- Lets a person read a turning position dial on top of an outdoor valve actuator, and gives the fixed mark to read it against.
- Heights are from the flat boss that the window sits on.
- Boss: a 27 mm sight hole, with an O-ring 31 × 1.5 in a groove round it, 30.2 to 34.6 mm across and 1.2 deep.
- Bezel: clamps the window from above. It has a recess 37.2 mm across and 2 high, then a 30 mm opening up to 5.8.
- Dial: 24 mm across, top at −2, with ticks at radii 7 to 11.3. The reading point is on the −x side. The dial's screw head rises to +0.4 in the middle.
- IP67; knocks from tools must be expected.
- 3000 a year.

The window must be clear, tough and tight. Polycarbonate stands knocks better than acrylic, and moulding gives rim, raised face and mark in one piece. It must be a UV-stabilised grade: plain polycarbonate yellows and turns brittle in the sun.

The rim is 35.6 mm across and 2 mm thick. It covers the O-ring's groove and fills the bezel's recess in height, so the bezel presses it onto the ring. It leaves 0.8 mm all round, where the gate's mark on the rim's edge can hide.

The middle rises through the opening to 4.8 mm, 1 mm below the bezel's top, which takes knocks first. Its underside is hollowed to 2.8 mm: a flat pane on the boss would touch the dial's screw head. The face is left 2 mm thick, like the rim, so it moulds evenly.

A small triangle stands 0.5 mm down from the ceiling on the −x side, from 6 to 11.5 mm radius, over the ticks.

The part in OpenSCAD (millimetres):

```openscad
// Indicator window.

$fn = 180;

BEZEL_H = 5.8;
BEZEL_BORE = 30;
SIGHT_D = 27;
WINDOW_D = 35.6;
WINDOW_T = 2;

INDEX_H = 0.5;
INDEX_DRAFT = 5;
ARC_STEPS = 24;
eps = 0.05;

top = BEZEL_H - 1;

// The arc of radius r that rounds corner p between its neighbours a and b.
function rounded(a, p, b, r) =
    let (
        u = (a - p) / norm(a - p),
        v = (b - p) / norm(b - p),
        half = acos(u * v) / 2,
        centre = p + (u + v) / norm(u + v) * r / sin(half),
        start = p + u * r / tan(half) - centre,
        end = p + v * r / tan(half) - centre,
        turn = sign(cross(start, end)) * (180 - 2 * half)
    )
    [for (i = [0 : ARC_STEPS])
        let (t = turn * i / ARC_STEPS)
        centre + [start[0] * cos(t) - start[1] * sin(t),
                  start[0] * sin(t) + start[1] * cos(t)]];

// A solid of revolution through [diameter, height] or [diameter, height, radius].
module turned(profile) {
    n = len(profile);
    corners = [for (p = profile) [p[0] / 2, p[1]]];
    rotate_extrude()
        polygon([for (i = [0 : n - 1])
            each len(profile[i]) > 2
                ? rounded(corners[(i + n - 1) % n], corners[i],
                          corners[(i + 1) % n], profile[i][2])
                : [corners[i]]]);
}

// A triangular mark pointing to the centre, drafted evenly about its incentre.
module index_mark() {
    tip = -6;
    back = -11.5;
    half_w = 1.5;
    length = tip - back;
    inradius = length * half_w / (half_w + norm([length, half_w]));
    middle = back + inradius;
    root = inradius + eps * tan(INDEX_DRAFT);
    end = inradius - INDEX_H * tan(INDEX_DRAFT);

    translate([middle, 0, top - WINDOW_T + eps])
        mirror([0, 0, 1])
            linear_extrude(height = INDEX_H + eps, scale = end / root)
                scale(root / inradius)
                    polygon([[tip - middle, 0],
                             [back - middle, half_w],
                             [back - middle, -half_w]]);
}

union() {
    turned([
        [SIGHT_D - 1.5, 0],
        [WINDOW_D, 0],
        [WINDOW_D - 0.1, WINDOW_T],
        [BEZEL_BORE - 0.5, WINDOW_T],
        [BEZEL_BORE - 0.9, top, 2],
        [0, top],
        [0, top - WINDOW_T],
        [SIGHT_D - 1.9, top - WINDOW_T, 0.8]
    ]);
    index_mark();  // index for the dial
}
```
